Two identical cross shafts raise and lower the mower's deck. Design for the rear one, which is loaded more when the deck jams evenly. Positions are sideways from the machine's middle.

Support tabs, 8 mm thick, have their inner faces at ±354 mm. Each holds a plain bush of 10 mm bore, with a 1 mm flange on the inside. Shoulder screws with a 10 mm shoulder and 13 mm of M8 thread turn in these bushes and carry the shaft.

Steel arms are welded on at ±311 mm and a crank at 219 mm; the front shaft also carries two levers. In a jam, a bar pushes the crank backward with 2.5 kN, 229 mm from the middle and 32 mm from the shaft's axis. Links at ±320 mm then pull on the arms with 0.7 kN each. Motion is slow, through 56°. We build 300 shafts a year.

A jammed deck both bends and twists the shaft. The supports are 716 mm apart, so the one nearer the crank carries 2,500 × 587 / 716 = 2,050 N. At the crank, 139 mm away, that makes 285 N m, and the links add at most 27 N m. The twist is 2,500 × 0.032 = 80 N m.

In 25 mm bar that is 203 MPa of bending and 26 MPa of shear, or 208 MPa combined. S355 carries it with a factor of 1.7. A 20 mm bar would reach about 406 MPa and yield.

The shaft is bright bar, sawn to 704.8 mm and left plain, since arms, crank and levers are simply slid on and welded. Each end stops 1.6 mm from its tab: 1 mm for the bush flange and 0.6 mm for play.

Both ends are tapped M8, 16 mm deep, for the 13 mm threads of the shoulder screws. A jig keeps these holes on the axis.

The model, in build123d:

```python
"""Rocker shaft. Its length, sideways in the machine, runs along z here, with the machine's middle at z = 0."""

import math
from build123d import *

SIDES = (-1, 1)
TAP_DRILL = {5: 4.2, 6: 5, 8: 6.8, 10: 8.5, 12: 10.2}
END_TAP, END_DRILL = 16, 21  # depths of thread and drill in the shaft's ends
ROCKER_D = 25
TAB_Y = 354
PIVOT_GAP = 1.6


def facing(at, way, x_dir=None):
    """The place at which a piece's z axis points along way."""
    return Plane(at, x_dir=x_dir or ((0, 1, 0) if way[0] else (1, 0, 0)), z_dir=way).location


def blind_thread(d, tapped, drilled):
    """The room of a tapped hole that runs down from z = 0, with the drill's point."""
    core = TAP_DRILL[d] / 2
    with BuildPart() as room:
        with BuildSketch(Plane.XZ):
            Polygon((0, 0), (d / 2, 0), (d / 2, -tapped), (core, -tapped), (core, -drilled), (0, -drilled - core * math.tan(math.radians(31))), align=None)
        revolve(axis=Axis.Z)
    return room.part


ROCKER_HALF = TAB_Y - PIVOT_GAP

with BuildPart() as shaft:
    Cylinder(ROCKER_D / 2, 2 * ROCKER_HALF)
    with Locations(*[facing((0, 0, s * ROCKER_HALF), (0, 0, s)) for s in SIDES]):
        add(blind_thread(8, END_TAP, END_DRILL), mode=Mode.SUBTRACT)

result = shaft.part
```
